- Job: stop a hollow steel arm from being crushed where a levelling foot is clamped to it. The arm is part of a demonstration stand for a heavy robot.
- The arm is a rectangular hollow section, 60 wide, 80 high, 5 mm wall, open at its end.
- The foot's M20 stud passes upright through the middle of the arm, 30 mm from the open end, in 22 mm holes.
- One M20 nut, 30 mm across flats, tightens against the arm from below and one from above, with 40 kN of clamp force.
- While the stand is levelled, one foot may briefly carry the whole 16 kN of robot, load and stand.
- Indoors, painted with the stand.
- Four for each stand; stands are built one at a time.

The nuts would pull the arm's 5 mm walls together, so the clamp force needs a straight path between them. A piece of 30 × 4 tube round the stud gives it.

- The 30 mm outside matches the nut's width across flats, so the force runs nearly straight from nut to nut. It also leaves 10 mm to each side wall.
- The 22 mm bore matches the arm's holes and clears the stud by 1 mm all round.
- The section is 327 mm². At 40 + 16 = 56 kN it sees 171 MPa, below the 235 MPa yield of S235.
- The length is 69.5 mm in a 70 mm space. It slides in from the open end, and the walls close the last 0.5 mm when the nuts are tightened. Hollow section may be 1% off in height, here 0.8 mm, and its walls vary too. So measure the space in each arm first, and saw its sleeve 0.5 mm shorter than that.

It is sawn to length and welded in place, so it cannot wander while the stud is fitted. S235 welds readily to the arm.

The part in OpenSCAD (millimetres):

```openscad
// Foot sleeve.

$fn = 96;

CRUSH_SLEEVE = [30, 4];  // carries a bolt's clamp force across a hollow section
ARM_H = 80;
ARM_WALL = 5;
FOOT_SLEEVE_L = ARM_H - 2 * ARM_WALL - 0.5;

eps = 0.01;

module make_tube(d, wall, length) {
    difference() {
        cylinder(d = d, h = length);
        translate([0, 0, -eps])
            cylinder(d = d - 2 * wall, h = length + 2 * eps);
    }
}

make_tube(CRUSH_SLEEVE[0], CRUSH_SLEEVE[1], FOOT_SLEEVE_L);
```
